A robot's turret turns ±185 degrees, so its end stop has to tip over. Please design the lever that does this.

Take the pivot centre as datum. The lever swings on a fixed sleeve, 20 mm outside and 26 long, between the base's face and a 24 mm washer. It rests 20 degrees to either side of upright, against one of two crush dampers. Each damper's face is 44 mm across, centred 185 mm along the lever and 20 mm to the side of its centreline.

A post 50 mm across under the turret pushes the lever over. At rest on a damper, the post touches it 209 mm above the pivot, which is 215 mm along the lever. Below that height the post tapers, at 25 degrees to its axis, to its end 16 mm lower. The turret's underside passes 237 mm above the pivot.

In a runaway the damper crushes at 135 kN over 42 mm, once, and is then replaced. Weld dust and splashes reach the lever. We need 1,000 a year.

The lever has to swing freely for years and then survive one blow. It is a flat bar cut by laser from 25 mm S460 plate, tumbled and painted.

The dampers' faces set the width at 40 mm. At 232 mm long the tip passes 5 mm under the turret when upright. Tilted by 20 degrees, its straight edge still reaches 219 mm up, 10 above the contact.

The post pushes with 135 × 185 / 215 = 116 kN, so the pivot carries 19 kN. Bending peaks 169 mm out, just inside the edge of the damper's 44 mm face, at about 19 × 169 − 60 = 3,150 N m. The elastic stress would be about 470 MPa, so the skin yields. Spread over the fully plastic section, 25 × 40² / 4 = 10,000 mm³, it is 315 MPa. S355 plate of this thickness yields at 345, and would just hold as the crush begins.

It wouldn't hold all the way. The lever tilts on as the damper shortens, and at 25 degrees, just before the post's taper lies flat on it, the contact has climbed to (209 − 20 × sin 25°) / cos 25° = 221 mm along. The pivot then carries 135 × (1 − 185 / 221) = 22 kN, and bending reaches about 22 × 170 − 80 = 3,660 N m. That is 366 MPa over the plastic section, 6% more than S355 has. So the plate is S460, which yields at 440 MPa in this thickness, a fifth more than the crush asks. The lever may still take a set and is checked when the damper is changed.

The 20.4 mm hole and 1 mm of side play on the sleeve keep paint and dust from jamming it. Rolled plate of this size may be up to 1.3 mm too thick, which would use up that play, so the plate is measured first and none over 25.4 mm is cut.

The model, in FreeCAD:

```python
"""Stop lever."""

import FreeCAD as App
import Part
from FreeCAD import Vector

LEVER_HALF = 20
LEVER_LONG = 232
LEVER_SHEET = 25  # S460 plate; S355 would give way during the crush
LEVER_SLEEVE = (13, 20, 26)


def upright_edges(shape, x):
    return [e for e in shape.Edges
            if abs(e.CenterOfMass.x - x) < 0.01 and abs(e.CenterOfMass.z - LEVER_SHEET / 2) < 0.01]


lever = Part.makeBox(LEVER_HALF + LEVER_LONG, 2 * LEVER_HALF, LEVER_SHEET, Vector(-LEVER_HALF, -LEVER_HALF, 0))
lever = lever.makeFillet(17, upright_edges(lever, -LEVER_HALF))
lever = lever.makeFillet(6, upright_edges(lever, LEVER_LONG))

hole = Part.makeCylinder((LEVER_SLEEVE[1] + 0.4) / 2, LEVER_SHEET + 2, Vector(0, 0, -1))

result = lever.cut(hole)
Part.show(result)
```
